Two motors on a driverless vehicle ride on moving arms, and their cables hang in loops that must end at a fixed point. This bracket holds that point: it is welded to the rear face of a 25.4 mm square steel post and reaches inward, level, from the post's outer face. On top it takes P-clips 12 mm wide, with M5 screws 97.7 and 143.7 mm from that outer face and, on one side of the vehicle only, an M4 screw at 158.7 mm, whose cable lies 12 mm further in. A snagged cable may pull with 50 N in any direction; a left and a right one go into each of 200 vehicles a year.

A snagged cable bends the arm most when it pulls up or down at the last clip, 145 mm from the post. On a flat bar 20 × 6.35 mm that is 50 × 145 / 134 mm³ = 54 MPa, so plain S235 without a rib is enough.

The plate is laser-cut, and its 6.35 mm takes the M5 and M4 threads directly. Nobody has to hold a nut under the arm while fitting a clip.

Its 20 mm width leaves 4 mm beside the clip's band on each edge. The length of 178.7 mm runs from the post's outer face, which gives a weld along the full 25.4 mm of the post, to 20 mm past the last screw.

All holes lie on the centreline, so the same piece turned round fits the other side. There the M4 hole stays empty, which costs less than a second part.

The model, in build123d:

```python
"""Cable arm. The origin is the middle of its underside; the post's outer face lies at x = +89.35, and the clips sit on top."""

from build123d import *

T_BAR = 6.35
TUBE = 25.4
RAIL_X = 284
CLIP_SCREW = 12
HOLDER_W = 20
CABLE_ARM_XS = (118, RAIL_X + TUBE / 2)
ARM_CLIP_XS = (165, 187)
HOME_CLIP_X = 126  # the cable in the M4 clip, from the vehicle's middle; used on one side only


def pierced_plate(size, radius, thickness, holes, d, opening=None):
    with BuildPart() as plate:
        with BuildSketch():
            RectangleRounded(*size, radius)
            with Locations(holes):
                Circle(d / 2, mode=Mode.SUBTRACT)
            if opening:
                RectangleRounded(*opening, mode=Mode.SUBTRACT)
        extrude(amount=thickness)
    return plate.part


inner, outer = CABLE_ARM_XS
holes = [(x + way * CLIP_SCREW - (inner + outer) / 2, 0) for x, way in zip(ARM_CLIP_XS, (-1, 1))]
with BuildPart() as arm:
    add(pierced_plate((outer - inner, HOLDER_W), 2, T_BAR, holes, 5))
    with Locations((HOME_CLIP_X + CLIP_SCREW - (inner + outer) / 2, 0)):
        Hole(2)

result = arm.part
```
